Through this housing a turbomolecular pump bolts to its chamber, by a CF300 flange with 30 holes for M10 on 325.4 mm, and the pump's 75 kg may hang from it with the axis horizontal and the centre of mass less than 400 mm from the inlet face. Measured up from the base joint, it slips over a 305.8 spigot with a 4 mm O-ring at 6 and takes 12 M10 screws from below on 327; a spacer 305.8 across ends at 168, under a wave spring (305 x 290) that needs a shoulder at 172 and presses with 3 kN; blades 283 across turn up to 196.5; a 301 guard mesh and its rim, with six M3 screws on 294, lie at 228, and the inlet face at 236. A heater band, 336 inside, bakes it to 120 °C at height 161; it meets chlorine, fluorine and hydrogen bromide, and 500 are made yearly. The aluminium rotor inside turns at 27,000 rpm; if it bursts or seizes, its pieces must stay in the casing and the pump on its chamber.

The inlet seals on a copper gasket, so the flange needs a hard knife edge that also resists the process gases: 304L, turned from a forged ring and electropolished. Turning keeps edge, bores and shoulder true to each other. The edge stands at a radius of 153.65 mm, 0.65 below the face.

Under the 28 mm flange the outside narrows to a 298 mm neck, since washers for M10 reach in to a radius of 152.7. The neck's wall is 6 mm. The pump's weight, hung sideways, bends it with at most 736 N × 400 mm / (π × 146² × 6) = 0.7 MPa. A rotor that bursts or seizes loads it far more: at full speed it stores 0.5 × 0.044 kg m² × (2,827 rad/s)², about 175 kJ. Nothing here shows that the 10 mm wall, the 6 mm neck and the screws hold that, so a pump bolted up by its inlet flange must be burst at full speed, and keep its pieces in and stay on its bolts, before any is sold.

At the base a thicker rim, 353 mm across and 27 high, holds the blind M10 threads, 21 deep. The bore is 306 mm only where it meets the O-ring and the top spacer, and 316 between them, so just two short lengths need a close fit. A chamfer leads the O-ring in. The 286 mm throat leaves 1.5 mm round the blade tips.

The model, in CadQuery:

```python
"""Casing. Heights count from the floor under the pump; the base joint lies at z = 171."""

from math import radians, tan
import cadquery as cq

PITCH = {3: 0.5, 10: 1.5}

JOINT_Z = 171
FLANGE_Z = 379
INLET_Z = 407
FLANGE_R, NECK_R, BODY_R, RIM_R = 178, 149, 168, 176.5
RIM_Z, FLARE_Z, SHOULDER_Z = 198, 231, 349
CF_WALL_R, CF_TIP_R, CF_TIP, CF_FLOOR, CF_FLANK, CF_HOLE = 156.75, 153.65, 0.65, 1.2, 20, 10.4
# screws: m, length, r, count, start angle
INLET_BOLTS = (10, 50, 162.7, 30, -6)
WASHER = (5.25, 10, 2)
THROAT_R, BORE_R, WALL = 143, 153, 10
CASING_SCREWS = (10, 40, 163.5, 12, 0)  # hexagon heads: a spanner reaches them from the side
SCREEN_R, SCREEN_Z, SCREEN_T, SCREEN_RIM_T = 150.5, 399, 0.5, 0.8
SCREEN_SCREWS = (3, 6, 147, 6, 0)
# stages: stator, row, gap
LOWER = (4, 5, 2)
MIDDLE = (7, 9, 2.5)
UPPER = (13, 18, 2.5)
TOP = (13, 24, 2.5)
STAGES = [LOWER] * 5 + [MIDDLE] * 2 + [UPPER, TOP]
STACK_Z = 185
SPACER_R = 152.5
TOP_SPACER_H = 11
STACK_SPRING = (145, SPACER_R, 4)  # a wave spring, 8 high when free, clamps the stack whatever its tolerances add up to


def stage_height(stage):
    stator, row, gap = stage
    return stator + row + 2 * gap


CLAMP_Z = STACK_Z + sum(map(stage_height, STAGES[:-1])) + TOP_SPACER_H + STACK_SPRING[2]
WAIST_Z = (109, 151)


def circle_of(screws, z=0):
    """Workplane with the places of a ring of screws."""
    m, length, r, count, start = screws
    return cq.Workplane("XY", origin=(0, 0, z)).polarArray(r, start - 90, 360, count)


def tap_depths(m, thread):
    """Depth of the full thread and of the core drill's full diameter."""
    return thread, thread + 2 * PITCH[m]


def tapped_hole(m, thread):
    """A blind tapped hole under z = 0, to be subtracted."""
    core, (thread, drilled) = m - PITCH[m], tap_depths(m, thread)
    return (
        cq.Workplane("XZ")
        .polyline([(0, -drilled - 0.3 * core), (core / 2, -drilled), (core / 2, -thread),
                   (m / 2, -thread), (m / 2, 0), (0, 0)])
        .close()
        .revolve(360, (0, 0, 0), (0, 1, 0))
    )


def thread_for(screws, grip):
    """Thread depth for screws that pass through so much."""
    m, length = screws[:2]
    return length - grip + 2 * PITCH[m]


CF_ROOT = (CF_WALL_R, INLET_Z - CF_TIP - (CF_WALL_R - CF_TIP_R) * tan(radians(CF_FLANK)))
CASING_OUTSIDE = [(RIM_R - 0.5, JOINT_Z), (RIM_R, JOINT_Z + 0.5), (RIM_R, RIM_Z), (BODY_R, FLARE_Z), (BODY_R, SHOULDER_Z),
                  (BODY_R - 4, SHOULDER_Z + 3), (NECK_R, SHOULDER_Z + 6), (NECK_R, FLANGE_Z), (FLANGE_R - 1, FLANGE_Z),
                  (FLANGE_R, FLANGE_Z + 1), (FLANGE_R, INLET_Z - 0.5), (FLANGE_R - 0.5, INLET_Z)]
CASING_INSIDE = [(BORE_R + 1, JOINT_Z), (BORE_R, JOINT_Z + 2.5), (BORE_R, RIM_Z), (BODY_R - WALL, FLARE_Z - 15), (BODY_R - WALL, CLAMP_Z - 25),
                 (BORE_R, CLAMP_Z - 15), (BORE_R, CLAMP_Z), (THROAT_R, CLAMP_Z), (THROAT_R, SCREEN_Z),
                 (SCREEN_R + 0.5, SCREEN_Z), (SCREEN_R + 0.5, INLET_Z - CF_FLOOR), (CF_TIP_R - 0.2, INLET_Z - CF_FLOOR),
                 (CF_TIP_R, INLET_Z - CF_TIP), CF_ROOT, (CF_WALL_R, INLET_Z)]
CASING_THREAD = thread_for(CASING_SCREWS, JOINT_Z - WAIST_Z[1] + WASHER[2])
SCREEN_THREAD = thread_for(SCREEN_SCREWS, SCREEN_T + SCREEN_RIM_T)

# half section of the turned piece
section = cq.Sketch().polygon(CASING_OUTSIDE + CASING_INSIDE[::-1] + CASING_OUTSIDE[:1])
for (r, z), radius in [((NECK_R, SHOULDER_Z + 6), 3), ((NECK_R, FLANGE_Z), 3), (CF_ROOT, 0.4)]:
    section = section.vertices(cq.selectors.NearestToPointSelector((r, z, 0))).fillet(radius).reset()

casing = cq.Workplane("XZ").placeSketch(section).revolve(360, (0, 0, 0), (0, 1, 0))

# clearance holes through the inlet flange
casing = casing.cut(circle_of(INLET_BOLTS, FLANGE_Z).circle(CF_HOLE / 2).extrude(INLET_Z - FLANGE_Z))

# tapped holes up into the joint face
casing_hole = tapped_hole(CASING_SCREWS[0], CASING_THREAD).rotate((0, 0, 0), (1, 0, 0), 180).val()
casing = casing.cut(
    circle_of(CASING_SCREWS, JOINT_Z).eachpoint(lambda loc: casing_hole.moved(loc), useLocalCoordinates=True)
)

# tapped holes down into the screen's seat
screen_hole = tapped_hole(SCREEN_SCREWS[0], SCREEN_THREAD).val()
casing = casing.cut(
    circle_of(SCREEN_SCREWS, SCREEN_Z).eachpoint(lambda loc: screen_hole.moved(loc), useLocalCoordinates=True)
)

result = casing
```
